- Holds a gear on the end of a motor shaft, under the head of an M12 socket screw.
- The gear's end face stands 4 mm beyond the shaft's end. Its bore is 35 mm, with a keyway that reaches 20.9 mm from the axis. The face is solid out to 61 mm diameter.
- Screw head: 18 mm across, 12 high.
- From the gear's end face to the floor of the housing is 21 mm, and the screw's head must turn free of it.
- The teeth are straight and give no end thrust, so the screw is tightened to 10 kN only.
- It runs in grease. 300 a year.

The screw pulls on a disc that has to bridge a 35 mm bore. An outside diameter of 46 mm puts it on a ring of the gear's face about 5 mm wide, and reaches past the keyway's 20.9 mm.

Thickness is caught between bending and room. The head takes 12 of the 21 mm, so 9 remain for the disc and its clearance. At 5 mm, 10 kN stress the edge of its 13.5 mm hole with about 420 MPa, past the 305 MPa at which normalised C45 yields. Only that edge yields, though: the whole disc would give way at 16 kN at the least, so it holds; at 3 mm it would do so at 8 kN at most. That leaves 4 mm under the head. The disc would not stand an M12's full preload, so the torque limit belongs on the assembly sheet.

It is turned from bar with a 13.5 mm hole and parted off. Both outer edges have 0.5 mm chamfers, so it can go on either way round.

The model, in FreeCAD:

```python
"""Waist pinion washer."""

import FreeCAD as App
import Part
from FreeCAD import Vector

CLEAR = {3: 3.4, 4: 4.5, 5: 5.5, 6: 6.6, 8: 9, 10: 11, 12: 13.5, 16: 17.5, 20: 22}
MAIN_MOTOR = {"shaft": 35, "end_screw": 12}  # 9 kW, 38 N m
WASHER = 5

d = MAIN_MOTOR["shaft"] + 11
hole = CLEAR[MAIN_MOTOR["end_screw"]]

outside = [(d - 1, 0), (d, 0.5), (d, WASHER - 0.5), (d - 1, WASHER)]
inside = [(hole, 0), (hole, WASHER)]
section = outside + inside[::-1]

points = [Vector(diameter / 2, 0, z) for diameter, z in section]
half = Part.Face(Part.makePolygon(points + points[:1]))
piece = half.revolve(Vector(0, 0, 0), Vector(0, 0, 1), 360)

# A solid with its faces turned outward
if piece.Volume < 0:
    piece.reverse()

result = piece
Part.show(result)
```
